On each side of a small six-wheeled rover, this part carries the fixed shaft on which the suspension rocker swings, and joins the two side beams of the body.

Datum: the shaft's axis, in the middle plane of the beams; x outboard, y forward, z up.

1. Beams: 15 mm square, along y, axes at z +34 and -44. The slots in their side faces take M3 nuts.
2. Shaft: 7.95 mm, along x. A clip on it bears on this part at x -21.
3. The inner ring of the rocker's first bearing (8 x 22 x 7) bears on this part at x 20. Touch no other ring.
4. The part ends the rocker's swing at ±18.5°. The rocker has two teeth, x 20 to 32, out to radius 32, whose near faces stand 36.5° either side of straight down. Between them, stay outside radius 22.
5. Load: 77 N upward, 110 mm outboard of the datum, with 23 N outward, 200 mm below it and 203 mm ahead.
6. 40 a year, used dry, up to 40 °C.

The load tries to tip the shaft out of the mount, so I use the whole length between the two given faces as its bore: 41 mm. The moment about its middle is 77 × 110.5 + 23 × 200 = 13,100 N mm, with 23 × 203 = 4700 square to it. Together that is 13,900, which presses the plastic with about 6 × 13,900 / (8 × 41²) = 6 MPa. That suits printed PETG, and 40 pieces a year do not pay for a mould. The bore is reamed to 8 mm, because a printed hole is not true enough.

Each beam lies in an open channel between 3.4 mm cheeks, with three screws through each cheek at 20 mm pitch. The foot is 68 mm long and the top 54.

The boss ends in a 12 mm face that meets only the bearing's inner ring. Below it a lug spans 18° either side of straight down, between radii of 22.5 and 32 mm, and reaches 7 mm past that face. That leaves 18.5° to each tooth. The part is printed standing on its foot, with supports.

CAD program (FreeCAD, mm):

```python
"""Rocker mount."""

import math
import FreeCAD as App
import Part
from FreeCAD import Vector

M3_HOLE = 3.4
INNER_RING_D = 12
SHAFT_BORE = 8
LEAD_IN = 0.5
BEAM = 15
HALF = BEAM / 2
CROSS_BEAM_L = 245
FLANGE = 3.5
PUSH, CHANNEL_LEAD = 0.2, 0.8                   # play of a beam between two screwed cheeks; lead-in of a channel
SEAT = HALF + FLANGE                            # from a beam's axis to the face under a washer
TRIPLE_PITCH = 20
TRIPLE = (-TRIPLE_PITCH, 0, TRIPLE_PITCH)
SIDE_X = (CROSS_BEAM_L + BEAM) / 2
BODY_Z, LEVEL = 195, 39                         # the beams lie LEVEL above and below BODY_Z
UPPER_Z, LOWER_Z = BODY_Z + LEVEL, BODY_Z - LEVEL
MOUNT_TOP, MOUNT_FOOT, MOUNT_INNER_X = 27, 34, 109
ROCKER_AT = Vector(165, 72, 200)
ROCKER_W = 30
LUG_R, LUG_ANGLE, LUG_W = (22.5, 32), 36, 7     # the rocker's stop, a lug on its mount between two teeth
X = Vector(1, 0, 0)


def hole(d, start, way, length):
    return Part.makeCylinder(d / 2, length, start, way)


def outline(points):
    return Part.Face(Part.makePolygon(points + [points[0]]))


def turned(points):
    """A body of revolution about x from (radius, x) points."""
    return outline([Vector(x, 0, r) for r, x in points]).revolve(Vector(0, 0, 0), X, 360)


def polar(r, angle):
    return r * math.cos(math.radians(angle)), r * math.sin(math.radians(angle))


def bore(d, start, end, lead=LEAD_IN):
    """A through bore with a lead-in at each mouth."""
    r = d / 2
    return turned([(0, start), (r + lead, start), (r, start + lead), (r, end - lead), (r + lead, end), (0, end)])


def channel(floor, mouth, span, play=PUSH):
    """Room for a beam between two cheeks, with a lead-in on each."""
    w, flare = HALF + play / 2, mouth - math.copysign(CHANNEL_LEAD, mouth - floor)
    points = [(-w, floor), (w, floor), (w, flare), (w + CHANNEL_LEAD, mouth), (-w - CHANNEL_LEAD, mouth), (-w, flare)]
    return outline([Vector(x, span[0], z) for x, z in points]).extrude(Vector(0, span[1] - span[0], 0))


def sector(r0, r1, a0, a1, span):
    """Part of a ring about x; angles from straight down."""
    corners = [(span[0], r0), (span[1], r0), (span[1], r1), (span[0], r1)]
    section = outline([Vector(x, *polar(r, a0 - 90)) for x, r in corners])
    return section.revolve(Vector(0, 0, 0), X, a1 - a0)


def mount_screws():
    return [(Vector(s * SEAT, y, z - ROCKER_AT.z), Vector(s, 0, 0)) for z in (UPPER_Z, LOWER_Z) for s in (1, -1) for y in TRIPLE]


def make_rocker_mount():
    top, foot = UPPER_Z + HALF - ROCKER_AT.z, LOWER_Z - HALF - ROCKER_AT.z
    inner, outer = MOUNT_INNER_X - SIDE_X, ROCKER_AT.x - ROCKER_W / 2 - SIDE_X

    points = [(-MOUNT_FOOT, foot), (MOUNT_FOOT, foot), (MOUNT_TOP, top), (-MOUNT_TOP, top)]
    body = outline([Vector(-SEAT, y, z) for y, z in points]).extrude(Vector(2 * SEAT, 0, 0))
    body = body.makeFillet(3, [e for e in body.Edges if e.BoundBox.XLength > SEAT])

    mount = body.multiFuse([
        turned([(0, inner), (9, inner), (19, -SEAT), (19, SEAT), (12, outer - 1), (INNER_RING_D / 2, outer - 1), (INNER_RING_D / 2, outer), (0, outer)]),
        sector(10, LUG_R[1], -LUG_ANGLE / 2, LUG_ANGLE / 2, (HALF + 1, outer - 1)),
        sector(*LUG_R, -LUG_ANGLE / 2, LUG_ANGLE / 2, (outer - 1, outer + LUG_W)),
    ]).removeSplitter()

    mount = mount.cut(channel(top - BEAM, top, (-40, 40)))
    mount = mount.cut(channel(foot + BEAM, foot, (-40, 40)))
    mount = mount.cut(bore(SHAFT_BORE, inner, outer))
    for seat, out in mount_screws():
        mount = mount.cut(hole(M3_HOLE, seat, out * -1, FLANGE))
    return mount.removeSplitter()


result = make_rocker_mount()
Part.show(result)
```
